- One link of the four-bar linkage that carries a ladle of molten aluminium from furnace to die casting machine. It joins a fixed axle to the upper end of the ladle arm.
- Pivot centres: 720 mm apart, axes parallel.
- Both pivots are journals of 40 mm, 65.1 mm long from shoulder to end. A circlip sits in each, with its inner face 3.9 mm from the end, which leaves this part 0.2 mm of end play; it needs a free space of 62 mm diameter.
- Bronze bushes run on the journals: 48 mm outside, 26 mm long, two at each pivot, pressed into this part.
- Load: about 2 kN along the link, mostly pushing. The arm's other pivot, which takes the counterforce, lies 160 mm to the side, so allow 320 N m sideways as well.
- Motion: swings within a range of about 40 degrees, out and back twice for every casting, with at least 45 castings an hour.
- Heat and dust from the melt below.
- Quantity: 30 a year.

Wide eyes on a slimmer bar are a natural casting, and 30 a year suit a foam pattern in sand. The iron is GJS-600, which does not crack at a knock as grey iron may.

Each eye is 115 mm in diameter and 65 mm long, to fill the journal. The two bushes sit at its ends and so resist the 320 N m over the greatest length, with 9 mm between them. A recess of 62 x 4 mm in the outer face takes the circlip.

Without grease the bushes would run dry and wear in the heat and dust. So each eye has a 6 mm hole from its free end into the gap between the bushes, 30.5 mm from the inner face, with its mouth tapped M10 x 1 for a grease nipple. From the gap the grease works outward through both bushes.

The bar between the eyes is 85 x 57 mm, 4 mm lower than the eyes on each side, so only the eyes are faced and bored.

Strength does not ask for this section: 2 kN and 320 N m together give about 7 N/mm². A solid bar keeps pattern and casting plain, and is stiff against the sideways moment. The price is about 29 kg of moving iron overhead; an I-section would be the first thing to try if the drive had to shrink.

The model, in build123d:

```python
"""Ladle rocker.

The pivots lie along x, the fixed axle's at y = 0 and the arm's at y = 720. x counts from the axis of the ladler's column:
the inner face, at the journals' shoulders, is at x = -580, and the outer face, with the circlips, at x = -645."""

import math
from build123d import *

ROCKER = 720
ROCKER_X0 = -645
ROCKER_X1 = -580
JOURNAL_BUSH_D = 48
CLIP_SUNK = 4
GREASE_X = ROCKER_X1 - 30.5  # the middle of the gap between the bushes
X = Vector(1, 0, 0)
Y = Vector(0, 1, 0)
ADD = Mode.ADD
CUT = Mode.SUBTRACT


def across(axis, at):
    return Plane(axis * at, x_dir=Y if axis == X else X, z_dir=-Y if axis == Y else axis)


def blended(points, radii, closed):
    """Lines through the points, with an arc at each corner that has a radius."""
    marks = []
    for k, (corner, radius) in enumerate(zip(points, radii)):
        if not radius:
            marks.append([corner])
            continue
        back, on = (points[k - 1] - corner).normalized(), (points[(k + 1) % len(points)] - corner).normalized()
        half = math.acos(back.dot(on)) / 2
        reach = radius / math.tan(half)
        marks.append([corner + back * reach, corner + (back + on).normalized() * (radius / math.sin(half) - radius), corner + on * reach])
    edges = []
    for mark, after in zip(marks, marks[1:] + [marks[0] if closed else None]):
        if len(mark) == 3:
            edges.append(Edge.make_three_point_arc(*mark))
        if after and (after[0] - mark[-1]).length > 1e-6:
            edges.append(Edge.make_line(mark[-1], after[0]))
    return Wire(edges)


def sketch(outline):
    """A face from corners (u, v) or (u, v, radius)."""
    return Face(blended([Vector(*p[:2]) for p in outline], [p[2] if len(p) > 2 else 0 for p in outline], True))


def rod(axis, d, start, end, at=((0, 0),), mode=ADD):
    """Cylinders along the axis."""
    with Locations(*(across(axis, (start + end) / 2).location * Pos(*p) for p in at)):
        Cylinder(d / 2, abs(end - start), mode=mode)


def bore(axis, d, start, end, at=((0, 0),)):
    rod(axis, d, start, end, at, CUT)


def prism(axis, outline, start, end, mode=ADD):
    extrude(across(axis, start) * (outline if isinstance(outline, Face) else sketch(outline)), end - start, dir=axis, mode=mode)


def link(a, b, d_a, d_b):
    """The outline round two eyes at a and b."""
    a, b = complex(*a), complex(*b)
    way = (b - a) / abs(b - a)
    angle = math.acos((d_a - d_b) / 2 / abs(b - a))
    lean = complex(math.cos(angle), math.sin(angle))
    marks = [a + d_a / 2 * way * lean, a - d_a / 2 * way, a + d_a / 2 * way / lean, b + d_b / 2 * way / lean, b + d_b / 2 * way, b + d_b / 2 * way * lean]
    p = [Vector(m.real, m.imag) for m in marks]
    return Face(Wire([Edge.make_three_point_arc(*p[:3]), Edge.make_line(p[2], p[3]), Edge.make_three_point_arc(*p[3:]), Edge.make_line(p[5], p[0])]))


with BuildPart() as rocker:
    prism(X, link((0, 0), (ROCKER, 0), 85, 85), ROCKER_X0 + 4, ROCKER_X1 - 4)
    rod(X, 115, ROCKER_X0, ROCKER_X1, [(0, 0), (ROCKER, 0)])
    bore(X, JOURNAL_BUSH_D, ROCKER_X0, ROCKER_X1, [(0, 0), (ROCKER, 0)])
    bore(X, 62, ROCKER_X0, ROCKER_X0 + CLIP_SUNK, [(0, 0), (ROCKER, 0)])
    for pivot, s in ((0, -1), (ROCKER, 1)):  # grease holes, from the eyes' free ends
        bore(Y, 6, pivot, pivot + s * 60, [(GREASE_X, 0)])
        bore(Y, 10, pivot + s * 44.5, pivot + s * 60, [(GREASE_X, 0)])  # tapped M10 x 1, 10 deep; drawn at the thread's outer diameter

result = rocker.part
```
